- Covers the right-hand water outlet on top of a pool cleaning robot. A 66 mm impeller blows upward through it, about 9 m³/h.
- Datum: impeller axis at the floor of the outlet's recess; u outward, v rearward.
- Recess floor, corners (u, v): (−38, −65), (7, −44), (40, −15), (40.5, 42), (−38, 42), and 0.4 mm more all round for play. In that order they are rounded by 6, 60, 36, 8 and 8 mm.
- The deck round the recess is about 29 mm above the floor at the inner rear corner, 23 mm at the outer rear one and 20 to 22 mm along the front. The recess widens upward, most of all toward the front.
- The floor's opening over the impeller is 68 mm wide. A web crosses it and leaves gaps 10 to 12 mm wide.
- 2.9 mm screws come up through the floor at (−34.4, 30), (36.8, 30) and (−34.4, −50).
- Leaves and toys must not drop straight in; the jet should leave upward and outward.
- Sun, chlorine, bare hands. 100,000 a year.

The outlet has to let the jet out while hiding the impeller from what falls on it. Straight bars would leave the view down open, so the six vanes lean outward at about 45°. At a pitch of 11 mm, 1.9 mm thick and with sloping top edges that are 2.4 mm wide in plan, they leave only 1.1 mm between them seen from above, yet 6.7 mm measured across the passage. Five vanes would leave a slot 14 mm wide open straight down between the last one and the frame's outer wall, over the impeller's edge, and leaves and small toys could drop in there. The sixth, at the same pitch, leaves 3 mm.

ASA stands sun and pool water without paint, and moulding gives vanes, frame and bosses in one shot. The frame is a wall about 3 mm thick that follows the recess and drafts inward by 1°. Its top is cut to a plane 28.5 mm above the floor at (−36, 38), which falls 0.10 mm per mm outward and 0.15 mm per mm forward: nearly flush with the deck at the rear, it lies 6 to 9 mm under it at the front. The vanes arch up to 4 mm over the rim toward the front.

Three 6 mm bosses reach down to the recess floor and take the screws from below, so no screw head shows on the deck. The piece is the mirror image of the left one, and so needs its own cavity.

The part in build123d (millimetres):

```python
"""Right grille, drawn in the robot's coordinates: x to the robot's left, y rearward, z up.

The brief's datum lies at (-104, -62, 214), with u toward -x and v toward +y.
"""

import math
from build123d import *

DRAFT = 1.0
LEAST_DRAFT = 0.55
BIG, SMALL = 3.5, 2.9
PILOT = {BIG: 2.8, SMALL: 2.3}
BOSS = {BIG: 7.0, SMALL: 6.0}
GRILLE = [(66, -127, 6), (111, -106, 60), (144, -77, 36), (144.5, -20, 8), (66, -20, 8)]
GRILLE_Z, GRILLE_TOP, GRILLE_FALL = 214, (68, -24, 242.5), (-0.103, 0.149)
GRILLE_SCREWS = [(69.6, -32), (140.8, -32), (69.6, -112)]
VANES, VANE_X, VANE_PITCH, VANE_RUN, VANE_DROP, VANE_T = 6, 83, 11, 7.5, 8.5, 2.4  # with five, a slot 14 mm wide would stay open by the outer wall
VANE_CREST, VANE_ENDS = 4, (-116.5, -111, -105.5, -98.5, -89.5, -78)  # how far the vanes arch over the rim at the front, and the y at which each comes down
SIDE = Plane.YZ
CUT, KEEP = Mode.SUBTRACT, Mode.INTERSECT


def tan(angle):
    return math.tan(math.radians(angle))


def outline(corners, inset=0, z=0):
    """A closed line through corners (x, y, radius), counter-clockwise, moved inward by inset."""
    points, runs = [Vector(c[0], c[1], z) for c in corners], []
    for k, (p, c) in enumerate(zip(points, corners)):
        a, b = (p - points[k - 1]).normalized(), (points[(k + 1) % len(points)] - p).normalized()
        turn = math.atan2(a.cross(b).Z, a.dot(b))
        p += Vector(-a.Y - b.Y, a.X + b.X).normalized() * (inset / math.cos(turn / 2))
        if len(c) > 2 and c[2]:
            r = max(c[2] - inset * math.copysign(1, turn), 0.3)
            leg = r * abs(math.tan(turn / 2))
            runs.append((p - a * leg, p + (b - a).normalized() * r * (1 / math.cos(turn / 2) - 1), p + b * leg))
        else:
            runs.append((p,))
    edges = []
    for run, following in zip(runs, runs[1:] + runs[:1]):
        if len(run) == 3:
            edges.append(Edge.make_three_point_arc(*run))
        if (following[0] - run[-1]).length > 1e-6:
            edges.append(Edge.make_line(run[-1], following[0]))
    return Wire(edges)


def lofted(*wires):
    return Solid.make_loft(list(wires), ruled=True)


def stepped(corners, *levels, on=Plane.XY):
    """A solid through one outline at levels (z, inset)."""
    return on * lofted(*(outline(corners, inset, z) for z, inset in levels))


def prism(corners, z0, z1, draft=0, inset=0, on=Plane.XY):
    """An outline at z0, drawn to z1; it narrows on the way by the draft."""
    if draft:
        return stepped(corners, (z0, inset), (z1, inset + abs(z1 - z0) * tan(draft)), on=on)
    return on * Solid.extrude(Face(outline(corners, inset, z0)), (0, 0, z1 - z0))


def across(corners, half=250, inset=0):
    """A side view (y, z), drawn right across the robot."""
    return prism(corners, -half, half, inset=inset, on=SIDE)


def turned(*profile, at=(0, 0), on=Plane.XY):
    """A profile (r, z), revolved."""
    face = Face(Wire.make_polygon([(r, 0, z) for r, z in profile]))
    return on * Solid.revolve(face, 360, Axis.Z).moved(Pos(*at))


def rod(at, d, z0, z1, draft=0, on=Plane.XY):
    """A round of diameter d at z0, which narrows toward z1 by the draft."""
    return turned((0, z0), (d / 2, z0), (d / 2 - abs(z1 - z0) * tan(draft), z1), (0, z1), at=at, on=on)


def boss(at, size, tip, root, on=Plane.XY):
    return rod(at, BOSS[size], tip, root, -0.7, on)


def pilot(at, size, mouth, floor, on=Plane.XY):
    """The cored hole for a thread-forming screw, with its lead-in."""
    r, way = PILOT[size] / 2 + 0.05, math.copysign(1, floor - mouth)
    return turned((0, mouth), (r + 0.4, mouth), (r, mouth + 0.4 * way), (r - abs(floor - mouth) * tan(LEAST_DRAFT), floor), (0, floor), at=at, on=on)


def grille_top(x, y):
    return GRILLE_TOP[2] + GRILLE_FALL[0] * (x - GRILLE_TOP[0]) + GRILLE_FALL[1] * (y - GRILLE_TOP[1])


def along_vanes(section):
    """A section (x, depth under the grille's face), drawn along the vanes."""
    face = Face(Wire.make_polygon([(x, 0, grille_top(x, 0) - depth) for x, depth in section]))
    return Solid.extrude(face, (0, -150, -150 * GRILLE_FALL[1]))


def vane_crest(x, front):
    """The upper edge of a vane, which rises toward the front and is rounded down to the rim there."""
    rear = GRILLE[-1][1] - 2
    side = [(front, -1), (rear, -1), (rear, -0.1), (front + 8, VANE_CREST + 0.3, 14), (front, 0)]
    fin = along_vanes([(x, 0.3), (x - VANE_T, 0.3), (x - VANE_T + 0.5, -VANE_CREST - 1), (x - 0.5, -VANE_CREST - 1)])
    return fin & across([(y + 0.1 * h * (1 if y < -60 else -1), grille_top(x, y) + h, *r) for y, h, *r in side])


def make_left_grille():
    with BuildPart() as vanes:
        add([along_vanes([(x, 0.3), (x - VANE_T, 0.3), (x - VANE_T - VANE_RUN, VANE_DROP), (x - VANE_RUN, VANE_DROP)])
             for x in (VANE_X + k * VANE_PITCH for k in range(VANES))])
        add(prism(GRILLE, GRILLE_Z, 250, inset=1.5), mode=KEEP)
    with BuildPart() as grille:
        add(prism(GRILLE, GRILLE_Z, 250, DRAFT))
        add(prism(GRILLE, GRILLE_Z, 250, 0.6, 3), mode=CUT)
        add([boss(at, SMALL, GRILLE_Z, 250) for at in GRILLE_SCREWS])
        add(along_vanes([(50, 0), (160, 0), (160, -40), (50, -40)]), mode=CUT)
        add(vanes.part)
        add([vane_crest(VANE_X + k * VANE_PITCH, front) for k, front in enumerate(VANE_ENDS)])
        add([pilot(at, SMALL, GRILLE_Z, grille_top(*at) - 2.5) for at in GRILLE_SCREWS], mode=CUT)
    return grille.part


with BuildPart() as grille:
    add(make_left_grille())
    mirror(about=Plane.YZ, mode=Mode.REPLACE)

result = grille.part
```
